Each of a quadcopter's four motor pods ends in a foot that closes the pod and meets the floor. We need 800,000 feet a year.

Datum: pod axis, floor level; z up; mm.

- Pod end: face at z 1.8, 8.8 outside, 7.4 bore, with a groove 0.2 deep at z 2.5.
- Three catches inside narrow the bore from z 2.9 up, to 6.4 diameter at z 3.85.
- The motor's end is at z 4.2. Two 0.6 leads loop down from it to z 2 and leave side by side through one of two slots in the pod's wall, 2.2 wide and 120 degrees apart.
- Pushed in by hand, removable, and not shaken out by landings.
- Worst load: a 70 g craft dropped 1 m on one foot, 0.7 J. It should not mark furniture.

A foot that softens landings, spares the furniture and grips a plain bore should be soft, so it is injection moulded in thermoplastic elastomer.

It can't absorb the worst drop. The pod's face is 1.8 mm above the floor, and stopping 0.7 J in 1.8 mm takes 390 N on average. Soft elastomer squashed to about half its height bears some 3 MPa, which is 85 N on the 6 mm foot (28 mm²). With the force rising evenly to that, the foot takes up 0.08 J, about a tenth. The rest goes into the pod and the frame. As the foot is narrower than the bore, the blow also pushes the spigot up against the motor's end. So the whole craft must be dropped 1 m on one foot, and pod, frame and motor checked, before the foot is released.

The spigot is 7.6 mm across in the 7.4 mm bore, and a small ring on it springs into the pod's groove. That holds it without glue, and it still pulls out. Above the ring the spigot tapers to pass the catches, and it stops at z 4.1, just short of the motor.

The spigot is hollow above a 1.2 mm floor, which leaves room for the looping leads. Three slots, 1.8 mm wide, let the leads out. One would do, but with three at 120 degrees the foot fits in any of three positions.

A flange seats on the pod's face. Below it the foot narrows to 6 mm with a rounded edge.

The model, in CadQuery:

```python
"""Foot cap. A soft plug for the pod's mouth, with a ring that springs into the pod's groove, slotted three ways for the leads."""

import cadquery as cq

MOTOR_L = 16
POD_TOP = 21
POD_BOTTOM = 1.8
POD_R = 4.8
POD_END_R = 4.4
POD_MOUTH_D = 7.4
MOTOR_TOP = POD_TOP - 0.8
CHANNEL_W = 1.8
FOOT_D = 6
BEAD, BEAD_Z = 0.2, 2.5  # the foot cap's ring in its groove

spigot_top, r = MOTOR_TOP - MOTOR_L - 0.1, POD_MOUTH_D / 2 + 0.1
section = [
    (0, 0), (FOOT_D / 2, 0), (FOOT_D / 2 + 0.1, 1), (POD_END_R - 0.3, 1.2), (POD_END_R - 0.2, POD_BOTTOM),
    (r, POD_BOTTOM), (r - 0.01, BEAD_Z - 0.4), (r + BEAD, BEAD_Z), (r - 0.02, BEAD_Z + 0.5),
    (r - 0.75, spigot_top), (r - 1.5, spigot_top), (r - 1.6, 1.2), (0, 1.2),
]
foot = (
    cq.Workplane("XZ")
    .polyline(section)
    .close()
    .revolve(360, (0, 0, 0), (0, 1, 0))
    .faces("<Z")
    .edges()
    .fillet(0.7)
)

slot_bottom = POD_BOTTOM + 0.15
slots = (
    cq.Workplane("XY", origin=(0, 0, slot_bottom))
    .polarArray((1 + POD_R) / 2, 0, 360, 3)
    .rect(POD_R - 1, CHANNEL_W)
    .extrude(spigot_top + 1 - slot_bottom)
)

result = foot.cut(slots)
```
